Meltwater from the evaporator of a refrigerated van collects in a welded drip pan and has to leave by a hose. Please design the outlet at the pan's lowest point.

The pan's floor is 2 mm aluminium with a 12.2 mm hole. Nothing may stand above its upper face, or water stays behind and freezes. The rubber hose has a 12 mm bore and is pushed on from below. A heating wire, 4 mm thick, runs down through the outlet to keep it open at −20 °C. There is no pressure, only the hose's weight and the van's shaking.

One on each van, 300 a year.

This is a short pipe, so it stays one: 12 × 1 mm drawn tube, cut to 30 mm with a saw. It is aluminium because it is welded into an aluminium pan, and 6061-T6 is a common tube grade.

The outside fits both neighbours: 0.1 mm of gap all round in the pan's hole, and the hose's bore. The top end lies flush with the pan's upper face, so the last water can run off. That leaves 28 mm below the floor, enough for the weld's fillet and for a good length of hose.

With the wire inside, a bore of 10 mm still leaves 66 mm² for the water. A thicker wall would take from that, and there is no pressure to ask for one. The tube has no bead to hold the hose, and a 12 mm bore isn't stretched on a 12 mm tube, so grip alone won't hold it against its weight and the van's shaking. A stainless worm-drive clip for 12 to 20 mm does: it goes round the hose, which is 16 mm outside, and is tightened below the weld. Its band is 9 mm wide, and has room enough on the 28 mm. The clip is bought, and the program draws only the tube.

CAD program (build123d, mm):

```python
"""Drain spigot. The hose and its clip aren't drawn"""

from build123d import *

def outline(points, plane=Plane.XY, r=0):
    """A closed sketch through (u, v) or (u, v, corner radius)."""
    with BuildSketch(plane) as sketch:
        Polygon(*[p[:2] for p in points], align=None)
        radii = {p[:2]: p[2] if len(p) > 2 else r for p in points}
        for radius in sorted(set(radii.values()) - {0}):
            fillet([sketch.vertices().sort_by_distance(p)[0] for p in radii if radii[p] == radius], radius)
    return sketch.sketch


def turned(profile, place=Location(), mode=Mode.ADD):
    """Revolves (radius, z) about the z axis of place."""
    revolve(outline(profile, Plane.XZ).moved(place), Axis.Z.located(place), mode=mode)


def ring(bore, d, length, edge=0):
    """The profile of a sleeve that stands on z = 0, with its outer edges chamfered."""
    outer = [(d / 2 - edge, 0), (d / 2, edge), (d / 2, length - edge), (d / 2 - edge, length)] if edge else [(d / 2, 0), (d / 2, length)]
    return [(bore / 2, 0), *outer, (bore / 2, length)]


SPIGOT = (10, 12, 30)
profile = ring(*SPIGOT)

with BuildPart() as part:
    turned(profile)

result = part.part
```
